- Joins a stepper motor to a pump's end plate, in line, with no adjustment at assembly. 200 a year.
- Datum: outer face of the end plate, and the shaft axis (mm).
- End plate: pilot 38.05 across, 2 long; M4 threads on a 47.14 square.
- Motor: 57 square, 1.1 kg, pilot 38.05 across and 1.6 long, flange 5 thick, holes on the same square, shaft 21 long. M4 × 60 screws run from its flange into the plate.
- The pump shaft ends 12.8 from the plate. A jaw coupling 25 across joins the shafts: two 10 mm hubs with a 10 mm spider between.
- The hubs' set screws are at 7.8 and 27.8 and must be reached from above.
- A sheet roof lies on top and must clear the motor by 2 or more. Its M4 screws are at 12 and 32, 14 to either side of the axis.
- A support plate lies 35 below the axis.

Alignment comes from one bore, 38.1 mm, cut straight through in one setting. Both pilots enter it, and their play lets the shafts shift by at most 0.05 mm sideways, which a jaw coupling accepts. Two separate seats would add their own error.

The body is milled from square aluminium bar and anodised. Its length follows from the shafts: 12.8 + 10.2 + 21 = 44 mm, which keeps the motor's shaft 0.2 mm off the spider. The M4 × 60 screws then reach 11 mm into the plate.

The outside is 60 × 60 mm, but not centred on the bore. The bottom is level with the motor, 28.5 mm below the axis and clear of the support plate. The top is 31.5 mm above, so a flat roof clears the motor by 3 mm.

Two 6 mm holes in the top lead a key to the set screws. Two M4 threads, 8 mm deep, hold the roof and end short of the bore. The bore's edges are chamfered 0.5 mm to lead the pilots in.

The model, in build123d:

```python
"""Motor housing. Z = 0 is the end plate's outer face; Z runs along the shaft axis toward the motor, and the housing's top faces +Y."""

from math import radians, tan
from build123d import *

CLEAR = {3: 3.4, 4: 4.5, 5: 5.5}
CHANNELS = 8
PUMP_X = 116
PUMP_Y = 80
CASSETTE_PITCH = 10
BAY = CHANNELS * CASSETTE_PITCH + 0.4
SHAFT_NOSE = 69
BORE_CHAMFER = 0.5
PLATE_T = 16
HEAD_L = BAY + 2 * PLATE_T
HOUSING_W = 60
HOUSING_L = 44
HOUSING_BORE = 38.1
MOTOR_SIZE = 57
MOTOR_HOLES = 47.14
HOUSING_X, HOUSING_TOP = PUMP_X + HEAD_L / 2, HOUSING_W - MOTOR_SIZE / 2
MOTOR_X = HOUSING_X + HOUSING_L
MOTOR_SCREWS = [(a * MOTOR_HOLES / 2, b * MOTOR_HOLES / 2) for a in (-1, 1) for b in (-1, 1)]
COUPLING_HUB = 10
KEYHOLE_D = 6
COUPLING_X = PUMP_X + SHAFT_NOSE - COUPLING_HUB
SET_SCREW_XS = [COUPLING_X + k * COUPLING_HUB for k in (0.5, 2.5)]
GUARD_TAP = 8
GUARD_SCREWS = [(HOUSING_X + 12, PUMP_Y - 14), (MOTOR_X - 12, PUMP_Y + 14)]
UP = (0, 0, 1)
RIGHT = (1, 0, 0)
BACK = (0, 1, 0)
ON_BASE = (Align.CENTER, Align.CENTER, Align.MIN)


def turned(profile):
    """A solid of revolution about Z through (diameter, z)."""
    with BuildPart() as part:
        with BuildSketch(Plane.XZ):
            Polygon(*[(d / 2, z) for d, z in profile], align=None)
        revolve(axis=Axis.Z)
    return part.part


def drill(plane, places, diameter, depth):
    """Flat-bottomed holes into the piece being built, against the plane's normal."""
    with BuildSketch(plane) as holes:
        with Locations(*places):
            Circle(diameter / 2)
    extrude(holes.sketch, amount=-depth, mode=Mode.SUBTRACT)


def at(point, z=UP, x=None):
    """A place whose own Z points along z."""
    return Plane(point, x_dir=x or (BACK if z[0] else RIGHT), z_dir=z).location


def blind_tap(thread, core, depth):
    """A tapped hole down from z = 0, drilled four pitches deeper."""
    floor = depth + 4 * (thread - core)
    return turned([(0, 0), (thread, 0), (thread, -depth), (core, -depth), (core, -floor), (0, -floor - core / 2 / tan(radians(59)))])


KEYHOLES = [(0, x - HOUSING_X) for x in SET_SCREW_XS]
GUARD_TAPS = [(y - PUMP_Y, x - HOUSING_X) for x, y in GUARD_SCREWS]

with BuildPart() as housing:
    with Locations((0, HOUSING_TOP, 0)):
        Box(HOUSING_W, HOUSING_W, HOUSING_L, align=(Align.CENTER, Align.MAX, Align.MIN))
    Cylinder(HOUSING_BORE / 2, HOUSING_L, align=ON_BASE, mode=Mode.SUBTRACT)
    chamfer(housing.edges().filter_by(GeomType.CIRCLE), BORE_CHAMFER)
    drill(Plane.XY.offset(HOUSING_L), MOTOR_SCREWS, CLEAR[4], HOUSING_L)
    drill(Plane.XZ, KEYHOLES, KEYHOLE_D, HOUSING_TOP)
    with Locations(*[at((u, HOUSING_TOP, z), BACK) for u, z in GUARD_TAPS]):
        add(blind_tap(4, 3.3, GUARD_TAP), mode=Mode.SUBTRACT)

result = housing.part
```
